A toy's control box needs its front: the side that the user sees on opening a hatch, with every plug and button.

Datum: the middle of the circuit board's upper face, which is also the seam with the box's other half. That half is 63.4 x 31.8 mm there, with corners of 3 mm radius.
- Four motor plugs at x = -17, -8.5, 0 and 8.5 mm, y = 9.5 mm. Each is 5.8 x 4.5 mm, and its grip begins 8.0 mm above the board.
- Charging plug: allow 11 x 7 mm at (-20, -9.5).
- Push button at (6.5, -8.5), 4 mm across; status lamp at (15.5, -10.5).
- Screws of 2.2 mm at (-25.5, 9) and (25.5, -9), with 4.2 mm heads seated 1.5 mm above the board. They pass the board and hold box, board and cover together.
- Children plug and unplug by hand.
- 20,000 pieces a year.

The plugs' grips fix the height: the outer face must lie below 8.0 mm. I make the cover 7.8 mm high, a shallow ABS lid with walls and roof of 1.6 mm that continues the box's outline.

The openings follow the board. Each motor port is 6.6 x 5.4 mm, about 0.4 mm larger than its plug all round, which leaves webs of 1.9 mm between ports. The charging opening is 11 x 7 mm with rounded corners. The button gets 4.8 mm and the lamp 2 mm.

The button's opening allows for the play of the screws. An opening of 4.2 mm would leave 0.1 mm a side, but cover and board each have 0.1 mm of play round the 2.2 mm screws in their 2.4 mm holes, so they can lie 0.2 mm apart and the button would stick. 4.8 mm gives the button 0.4 mm a side, as the motor plugs have.

Two hollow bosses, about 7 mm across, stand on the board and clamp it when the screws are driven. The screw heads sink into them, on to a floor 1.5 mm thick, so nothing sticks out beside the plugs. Round the head 1.2 mm of wall remain. The boss next to the first motor port keeps about 1.6 mm from it.

All openings and bosses point the same way, so a plain two-plate mould makes the cover.

The part in CadQuery (millimetres):

```python
"""Box cover. Heights count from the box's back: the board's upper face, which is the seam, lies at z = 24, and the outer face looks to +z."""

import cadquery as cq

U = 8                                       # pitch of the toy's bricks, by which the box is sized
PLAY = 0.1                                  # each long side of the box stands back from whole pitches by this
DRAFT = 0.6
BOX_L, BOX_W, BOX_D, BOX_SEAM, BOX_WALL = 8 * U - 0.6, 4 * U - 2 * PLAY, 4 * U - 2 * PLAY, 24, 1.6
BOX_SCREWS = [(-25.5, 9), (25.5, -9)]
SCREW_SEAT = BOX_SEAM + 1.5
BOARD_HOLE = 2.4
PORTS, PORT = [(x, 9.5) for x in (-17, -8.5, 0, 8.5)], (6.6, 5.4)       # four keyed two-pin sockets, JST PH
USB_AT, USB = (-20, -9.5), (11, 7)                                      # room for a USB micro-B plug
BUTTON_AT, BUTTON_D, LAMP_AT, LAMP_D = (6.5, -8.5), 4.8, (15.5, -10.5), 2      # the button is 4 across, and cover and board can lie 0.2 apart


def box_body(z, high, inset=0):
    """The box's outline from the seam toward its back (high < 0) or its face, with draft."""
    outline = cq.Sketch().rect(BOX_L - 2 * inset, BOX_W - 2 * inset).vertices().fillet(3 - inset)
    return cq.Workplane("XY", origin=(0, 0, z)).placeSketch(outline).extrude(high, taper=DRAFT)


def at_screws(z):
    return cq.Workplane("XY", origin=(0, 0, z)).pushPoints(BOX_SCREWS)


posts = at_screws(BOX_SEAM).eachpoint(cq.Solid.makeCone(3.5, 3.6, BOX_D - BOX_SEAM - 1), True)
holes = at_screws(BOX_SEAM).circle(BOARD_HOLE / 2).extrude(U)
seats = at_screws(SCREW_SEAT).eachpoint(cq.Solid.makeCone(2.3, 2.4, U), True)
usb = cq.Sketch().rect(*USB).vertices().fillet(1.5)

cover = (
    box_body(BOX_SEAM, BOX_D - BOX_SEAM)
    .cut(box_body(BOX_SEAM, BOX_D - BOX_SEAM - BOX_WALL, BOX_WALL))
    .union(posts)
    .cut(holes)
    .cut(seats)
    .copyWorkplane(cq.Workplane("XY", origin=(0, 0, BOX_D)))
    .pushPoints(PORTS).rect(*PORT).cutBlind(-BOX_WALL)
    .pushPoints([USB_AT]).placeSketch(usb).cutBlind(-BOX_WALL)
    .pushPoints([BUTTON_AT]).circle(BUTTON_D / 2).cutBlind(-BOX_WALL)
    .pushPoints([LAMP_AT]).circle(LAMP_D / 2).cutBlind(-BOX_WALL)
)

result = cover
```
